This part guards the propeller of a small indoor flying toy and is fixed to its pod. In flight the whole body spins anticlockwise, seen from above, and the part should turn that spin into lift. Heights are from the floor, angles anticlockwise from x.

- Propeller: 104.6 mm across, its blades below 8.5 mm.
- Cup, entering from below: 39.8 mm across, rim at 37.6. It carries this part on three columns at radius 17.8 and -63, 57 and 177 degrees, tops at 36.6. Their recesses are 7.2 mm wide at -63 degrees, 6.2 at the others. Screws of 1.7 mm pass through.
- Board: 39.4 mm across, underside at 37.8, top at 38.6.
- Cap: 41.6 mm across, seated at 41.6, with a lip 40 mm across and 1 mm deep. A tab on it at 28 degrees, 3.6 mm wide and 1 mm deep, drops into the switch's opening and sets the cap's angle.
- Openings above the board: a switch knob sweeping 2.8 mm at 28 degrees, a 7.5 mm USB socket at 135.
- Within 140 mm across; about 10 g at most.
- Falls from 0.85 m.
- 200,000 a year.

Light, tough and cheap at this volume means one PP moulding with walls of about 0.7 mm. Seven vanes run from a hub band to a 127 mm ring. Their leading edges are the high ones, so an anticlockwise spin pushes air down.

The ring is an arch open below, 7.9 mm high, with a small lip at its foot. That puts mass at the rim, where it steadies the spin, without a thick section. Its inner edge, at radius 56.5, clears the propeller by 4.2 mm.

Blends of 1.2 mm lead each vane into band and ring. The band's skirt is notched beside each leading edge.

Three lugs, 1.2 mm thick, fill the height between the cup's columns and the board, so the screws clamp them. One is 7 mm wide and fits its recess with 0.1 mm a side, which sets the angle; the others are 5 mm and float. Notches 3.8 and 8 mm wide, open at the top, clear switch and socket. The narrower one also holds the cap's tab, with 0.1 mm a side. The mould parts along the vanes' edges and needs no slides.

The part in FreeCAD (millimetres):

```python
"""Frame."""

import math
import FreeCAD as App
import Part
from FreeCAD import Vector

SEAM_Z = 41.6  # between hub band and cap
DECK_Z = 37.8  # underside of the board
SKIN = 0.7  # wall of ring, vanes, cup and cap
DRAFT = 1
RING_D, RING_H, RING_CROWN_R = 127, 7.9, 3.1
LIP_W, LIP_H = 0.8, 1.1
RING_WALL_R = 62.4  # where the wall runs into the crown
RING_EDGE_Z = 6.2  # inner edge of the crown
POD_R, BAND_WALL, BAND_Z = 20.8, 0.7, 21.5
VANES, VANE_ANGLE = 7, -105
VANE_NET = [  # control points of the camber surface: root to foot, each row from leading to trailing edge
    [(16.5, 3, 35.5), (16.5, -0.5, 35.5), (16.5, -3.5, 31.5), (16.5, -5.5, 25.5)],
    [(21.5, 3.5, 35.5), (21.5, -1, 35.5), (20.5, -5, 31.5), (20, -7, 23)],
    [(31, 4, 34.5), (30.5, -1.5, 36), (28.5, -7, 30), (25.5, -10, 19)],
    [(43, 4, 30), (40.5, -2, 33), (36, -8, 28), (30, -13, 16)],
    [(51.5, 2.5, 23.5), (49, -2, 27.5), (44, -9, 23.5), (37.5, -15.5, 13.5)],
    [(55, 2, 18.5), (55, -1.5, 21), (52.5, -8.5, 18), (48.5, -17, 10.5)],
    [(56, 2.5, 14), (59, 0.5, 15), (58.5, -4.5, 14), (54, -11.5, 10)],
    [(56.8, 3, 5), (60.5, 1.5, 5), (60, -5.5, 5), (56.3, -13, 5)],
]
VANE_BLEND = 1.2  # into the band and into the ring
DIMPLE_VANES, DIMPLE_ANGLE, DIMPLE_D, DIMPLE_DEPTH = (0, 2, 5), -16, 3.2, 0.15  # round marks on the ring, behind three of the vanes
NOTCH_TOP, NOTCH_W, NOTCH_SLANT, NOTCH_R = 35.1, 5.9, 14, 1.2  # the skirt is cut away beside each leading edge
LUG_T = 1.2
LUG_W = 5
KEY_LUG_W = 7
LUG_R = 15.6
FIT = 0.1  # clearance on each side between mouldings
SCREW_HOLE = 1.9
SCREW_R, SCREW_ANGLE = 17.8, -63
BOARD_T = 0.8
SWITCH_ANGLE = 28
SWITCH_NOTCH = 3.8
USB_ANGLE = 135
USB_NOTCH = 8
BOARD_TOP = DECK_Z + BOARD_T
UP = Vector(0, 0, 1)


def lean(height, angle=DRAFT):
    return height * math.tan(math.radians(angle))


def polar(radius, angle, z=0):
    """The place at a radius and an angle, with its x pointing outward."""
    turn = App.Placement(Vector(0, 0, 0), App.Rotation(UP, angle))
    return turn * App.Placement(Vector(radius, 0, z), App.Rotation())


def placed(shape, place):
    return shape.transformed(place.toMatrix())


def screw_places(z):
    return [polar(SCREW_R, SCREW_ANGLE + 120 * k, z) for k in range(3)]


def spline(points, parameters):
    curve = Part.BSplineCurve()
    curve.interpolate(Points=points, Parameters=[float(p) for p in parameters])
    return curve.toShape()


def loft(sections, solid):
    return Part.makeLoft(sections, solid, False, False, 8)


def blend(points, t):
    """The cubic B-spline with these control points, at t from 0 to 1."""
    spans = len(points) - 3
    knots = [0] * 3 + [k / spans for k in range(spans + 1)] + [1] * 3
    span = min(max(int(t * spans), 0), spans - 1)
    near = [Vector(p) for p in points[span : span + 4]]
    for level in (1, 2, 3):
        for j in range(3, level - 1, -1):
            share = (t - knots[span + j]) / (knots[span + j + 4 - level] - knots[span + j])
            near[j] = near[j - 1] * (1 - share) + near[j] * share
    return near[3]


def camber_line(net, v):
    """Points of the section at v along the span, each with its way along the chord, along the span, and up."""
    here, ahead = ([blend(column, t) for column in zip(*net)] for t in (v, v + 0.001))
    line = []
    for u in (k / 8 for k in range(9)):
        point = blend(here, u)
        chord, span = (blend(here, u + 0.001) - point).normalize(), (blend(ahead, u) - point).normalize()
        up = chord.cross(span).normalize()
        if v in (0, 1):  # both ends are flat
            square = (here[1] - here[0]).cross(here[3] - here[0]).normalize()
            up = (up - square * up.dot(square)).normalize()
        line.append((point, chord, span, up if up.z > -0.001 else up * -1))
    return line


def aerofoil(net, thickness, stations):
    """A thin cambered blade with rounded edges, lofted through sections along its span."""
    sections, half = [], thickness / 2
    for v in stations:
        line = camber_line(net, v)
        top, bottom = ([point + up * (side * half) for point, _, _, up in line] for side in (1, -1))
        nose, tail = line[0][0] - line[0][1] * half, line[-1][0] + line[-1][1] * half
        steps = range(len(line))
        sections.append(Part.Wire([
            spline(top, steps),
            Part.Arc(top[-1], tail, bottom[-1]).toShape(),
            spline(bottom[::-1], steps),
            Part.Arc(bottom[0], nose, top[0]).toShape(),
        ]))
    return loft(sections, True)


def shadow(net, thickness, stations):
    """The room under a blade, up to its parting line, which leaves each edge where that is widest in plan."""
    curves, half = [], thickness / 2
    land = half + 0.5
    for v in stations:
        line = camber_line(net, v)
        lifts = []
        for (_, chord, span, up), way in ((line[0], -1), (line[-1], 1)):
            out = span.cross(UP).normalize()
            lifts.append(0.7 * half * math.copysign(1, way * out.dot(chord)) * out.dot(up))
        row = [point + up * (lifts[0] + (lifts[1] - lifts[0]) * k / 8) for k, (point, _, _, up) in enumerate(line)]
        row = [row[0] - line[0][1] * land, *row, row[-1] + line[-1][1] * land]
        first = (row[1] - row[0]).Length / (row[2] - row[1]).Length
        last = (row[-1] - row[-2]).Length / (row[-2] - row[-3]).Length
        steps = [0, *(k + first for k in range(9)), 8 + first + last]
        curves.append(Part.Wire([spline(row, steps)]))
    return loft(curves, False).Faces[0].extrude(Vector(0, 0, -SEAM_Z))


VANE_STATIONS = [k / 25 for k in range(26)]


def off_band(point):
    """How far a point lies outside the hub band."""
    return math.hypot(point.x, point.y) - band_radius(point.z), Vector(point.x, point.y, 0).normalize()


def off_ring(point):
    """The same for the crown of the guard ring."""
    out = point - Vector(point.x, point.y, 0).normalize() * (RING_WALL_R - RING_CROWN_R) - Vector(0, 0, RING_H - RING_CROWN_R)
    return out.Length - RING_CROWN_R, out.normalize()


def vane_blend(off, inside, outside):
    """A hollow blend where the vane's upper face meets band or ring, between two places along its span; it runs out at both edges."""
    sections, sink = [], SKIN / 10
    for k in range(9):
        low, high = inside, outside
        for _ in range(14):
            middle = (low + high) / 2
            point, _, _, up = camber_line(VANE_NET, middle)[k]
            corner = point + up * (SKIN / 2)
            distance, out = off(corner)
            low, high = (middle, high) if distance < 0 else (low, middle)
        on_vane, on_base = (out - up * out.dot(up)).normalize(), (up - out * up.dot(out)).normalize()
        reach = VANE_BLEND * (1 - 0.9 * (k / 4 - 1) ** 4)
        shoulder, toe = corner + on_vane * reach - up * sink, corner + on_base * reach
        toe = toe - out * (off(toe)[0] + sink)
        knee, heel = (corner - (on_vane + on_base) * depth for depth in (sink, 0.25))
        hollow = Part.BezierCurve()
        hollow.setPoles([shoulder, knee, toe])
        sections.append(Part.Wire([
            hollow.toShape(),
            Part.LineSegment(toe, heel).toShape(),
            Part.LineSegment(heel, shoulder).toShape(),
        ]))
    return loft(sections, True)


def vane():
    blade = aerofoil(VANE_NET, SKIN, VANE_STATIONS)
    return blade.multiFuse([vane_blend(off_band, 0, 0.3), vane_blend(off_ring, 1, 0.8)])


def vane_shadow():
    return shadow(VANE_NET, SKIN, VANE_STATIONS)


def vane_places():
    return [polar(0, VANE_ANGLE + 360 / VANES * k) for k in range(VANES)]


def band_radius(z):
    return POD_R + lean(SEAM_Z - z)


def ring_section():
    """The guard ring before it is hollowed."""
    inner_r, shoulder_z, foot_r = RING_WALL_R - 2 * RING_CROWN_R, RING_H - RING_CROWN_R, RING_D / 2 - LIP_W
    rim_r, round_r = RING_D / 2, LIP_W / 2
    slant = round_r * math.sqrt(0.5)
    base = Part.makePolygon([
        Vector(inner_r, 0, shoulder_z),
        Vector(inner_r, 0, 0),
        Vector(rim_r, 0, 0),
        Vector(rim_r, 0, LIP_H - round_r),
    ])
    lip = Part.Arc(
        Vector(rim_r, 0, LIP_H - round_r),
        Vector(rim_r - round_r + slant, 0, LIP_H - round_r + slant),
        Vector(rim_r - round_r, 0, LIP_H),
    ).toShape()
    wall = Part.makePolygon([
        Vector(rim_r - round_r, 0, LIP_H),
        Vector(foot_r, 0, LIP_H),
        Vector(RING_WALL_R, 0, shoulder_z),
    ])
    crown = Part.Arc(
        Vector(RING_WALL_R, 0, shoulder_z),
        Vector(RING_WALL_R - RING_CROWN_R, 0, RING_H),
        Vector(inner_r, 0, shoulder_z),
    ).toShape()
    return Part.Face(Part.Wire(base.Edges + [lip] + wall.Edges + [crown]))


def frame_room():
    """The room under the ring and inside the hub band."""
    centre_r, shoulder_z, radius = RING_WALL_R - RING_CROWN_R, RING_H - RING_CROWN_R, RING_CROWN_R - SKIN
    edge_r = centre_r - math.sqrt(radius**2 - (RING_EDGE_Z - shoulder_z) ** 2)
    waist_z = DECK_Z - LUG_T
    waist_r = POD_R - BAND_WALL - lean(SEAM_Z - waist_z)
    outline = Part.makePolygon([
        Vector(edge_r, 0, RING_EDGE_Z),
        Vector(waist_r + lean(waist_z - RING_EDGE_Z), 0, RING_EDGE_Z),
        Vector(waist_r, 0, waist_z),
        Vector(POD_R - BAND_WALL, 0, SEAM_Z),
        Vector(0, 0, SEAM_Z),
        Vector(0, 0, 0),
        Vector(RING_D / 2 - LIP_W - SKIN, 0, 0),
        Vector(centre_r + radius, 0, shoulder_z),
    ])
    crown = Part.Arc(
        Vector(centre_r + radius, 0, shoulder_z),
        Vector(centre_r, 0, shoulder_z + radius),
        Vector(edge_r, 0, RING_EDGE_Z),
    ).toShape()
    return Part.Face(Part.Wire(outline.Edges + [crown]))


def skirt_notch():
    low, mouth = BAND_Z - 1, NOTCH_W + lean(NOTCH_TOP - BAND_Z, NOTCH_SLANT)
    outline = [
        (2, low), (mouth + 1, low), (mouth + 1, BAND_Z - 0.1), (mouth, BAND_Z + 0.1),
        (NOTCH_W, NOTCH_TOP), (2, NOTCH_TOP), (2, low),
    ]
    face = Part.Face(Part.makePolygon([Vector(POD_R - 5, y, z) for y, z in outline]))
    notch = face.extrude(Vector(6, 0, 0))
    corners = [
        e for e in notch.Edges
        if e.BoundBox.XLength > 5 and e.CenterOfMass.z > BAND_Z and e.CenterOfMass.y > 2.1
    ]
    return notch.makeFillet(NOTCH_R, corners)


def ring_dimples():
    crown_r, shoulder_z = RING_WALL_R - RING_CROWN_R, RING_H - RING_CROWN_R
    places = vane_places()
    pin = Part.makeCylinder(DIMPLE_D / 2, 2 * SKIN)
    floor = Part.makeTorus(crown_r, RING_CROWN_R - DIMPLE_DEPTH, Vector(0, 0, shoulder_z))
    return [placed(pin, places[k] * polar(crown_r, DIMPLE_ANGLE, RING_H - SKIN)).cut(floor) for k in DIMPLE_VANES]


def lug_places():
    return zip(screw_places(0), (KEY_LUG_W, LUG_W, LUG_W))


def lugs():
    three = []
    for place, width in lug_places():
        corner = Vector(LUG_R - SCREW_R, -width / 2, DECK_Z - LUG_T)
        lug = Part.makeBox(POD_R - BAND_WALL / 2 - LUG_R, width, LUG_T, corner)
        inner = [e for e in lug.Edges if e.BoundBox.ZLength > LUG_T / 2 and e.CenterOfMass.x < 0]
        lug = lug.makeFillet(1.5, inner)
        hole = Part.makeCylinder(SCREW_HOLE / 2, LUG_T + 2, Vector(0, 0, DECK_Z - LUG_T - 1))
        three.append(placed(lug.cut(hole), place))
    return three


def band_windows():
    """Notches in the top of the band for the switch and the charging socket."""
    windows = []
    for angle, width in ((SWITCH_ANGLE, SWITCH_NOTCH), (USB_ANGLE, USB_NOTCH)):
        window = Part.makeBox(5, width, SEAM_Z - BOARD_TOP + 1, Vector(0, -width / 2, 0))
        windows.append(placed(window, polar(SCREW_R, angle, BOARD_TOP - FIT)))
    return windows


def around(shape):
    """One copy of the shape for each vane."""
    return [placed(shape, place) for place in vane_places()]


frame = ring_section().revolve(Vector(0, 0, 0), UP, 360)
frame = frame.cut(ring_dimples())
frame = frame.fuse(Part.makeCone(band_radius(BAND_Z), POD_R, SEAM_Z - BAND_Z, Vector(0, 0, BAND_Z)))
frame = frame.cut(around(skirt_notch()))
frame = frame.cut(around(vane_shadow()))
frame = frame.multiFuse(around(vane()))
frame = frame.cut(frame_room().revolve(Vector(0, 0, 0), UP, 360))
frame = frame.multiFuse(lugs())
frame = frame.cut(band_windows())

result = frame.removeSplitter()
Part.show(result)
```
